- Part of the quick release of a syringe pump. Turning a knob lowers a stem and takes a half nut off the lead screw; this part turns rotation into that stroke.
- Heights are from the floor of its seat, a 10.5 mm blind bore in an aluminium pusher.
- The 5 mm stem runs through the middle. Its steel cross pin, 2.5 x 10 mm, is already in place when this part is put in from above.
- Nut engaged: pin axis at 3.3 mm, and the nut must rest on the screw, not the pin on this part.
- Released: after 110° clockwise, seen from above, the pin must stand about 1.5 mm lower and stay there by itself. The turn must stop at both ends.
- A spring, 8.5 mm outside and 6.1 inside, stands on top at 8 mm. It pulls the stem up with 42 N when engaged, plus 5.2 N for each millimetre lowered.
- Greased, worked by fingers at every syringe change. 300 a year.

The spring pulls the pin upward, so the pin needs a ceiling to run along, not a floor. Two helical tracks, half a turn apart, are open at the bottom. The part can then be lowered over the stem with its pin fitted.

Each ceiling falls 2.2 mm in 91.5°. Near the crest the spring gives 42 + 1.8 x 5.2 = 51 N, and the knob needs 51 x 2.2 / 1.6 rad = 70 N mm plus friction, which fingers can manage. That slope is too steep to hold the pin. Past the crest the ceiling therefore rises again by 0.25 mm, and the pin rests in this dip, 1.55 mm below its engaged height.

At the engaged end the track leaves the pin almost 0.4 mm of spare height, so the spring seats the nut fully. The metal left between the tracks stops the pin at both ends.

It is turned from brass, which slides well on a steel pin, and a ball mill of the pin's size cuts the tracks. At 10.54 mm it is a press fit. Nearly 3 mm of solid ring remains under the spring.

The model, in build123d:

```python
"""Ramp. Greased. Turning clockwise runs the cross pin down two helical flights and over their crests; two lugs stop it at set and at release."""

import math
from build123d import *

STEM_HOLE = 5.1
RAMP_D = 10.54
RAMP_H = 8
CREST_TURN, RELEASE_TURN, LUG_PLAY, CREST_Z, NUT_DROP, SPARE_LIFT, DETENT = 90, 110, 1.5, 1.5, 1.8, 0.4, 0.25
TRACK = [(-LUG_PLAY, CREST_Z + NUT_DROP + SPARE_LIFT), (CREST_TURN, CREST_Z), (RELEASE_TURN + LUG_PLAY, CREST_Z + DETENT)]  # the cross pin's turn and height in the ramp
PIN_D = 2.5
BEVEL = 0.3
UP = (Align.CENTER, Align.CENTER, Align.MIN)


def pin(d, length, bevel=BEVEL):
    with BuildPart() as piece:
        Cylinder(d / 2, length, align=UP)
        chamfer(piece.edges().filter_by(GeomType.CIRCLE), bevel)
    return piece.part


def ramp_flight(start, end):
    """The room under one helical flight of the cross pin's track."""
    (first, level), turn, rise = start, end[0] - start[0], end[1] - start[1]
    radii, lead = (STEM_HOLE / 2 - 0.1, RAMP_D / 2 + 0.1), rise / math.radians(turn)
    ceiling = [(r, level + PIN_D / 2 * math.hypot(1, lead / r)) for r in radii]
    with BuildPart() as flight:
        with BuildLine():
            Helix(abs(rise) * 360 / turn, abs(rise), radii[0], direction=(0, 0, rise), lefthand=rise > 0)
        with BuildSketch(Plane.XZ):
            Polygon((radii[0], -1), (radii[1], -1), *ceiling[::-1], align=None)
        sweep(is_frenet=True)
    return flight.part.rotate(Axis.Z, -first)


with BuildPart() as ramp:
    add(pin(RAMP_D, RAMP_H))
    Hole(STEM_HOLE / 2)
    for turn, level in (TRACK[0], TRACK[-1]):
        with BuildSketch(Plane.YZ.rotated((0, 0, -turn))):
            SlotCenterToCenter(2 * level, PIN_D, rotation=90)
        extrude(amount=RAMP_D, both=True, mode=Mode.SUBTRACT)
    flights = [ramp_flight(start, end) for start, end in zip(TRACK, TRACK[1:])]
    with PolarLocations(0, 2):
        add(flights, mode=Mode.SUBTRACT)

result = ramp.part
```
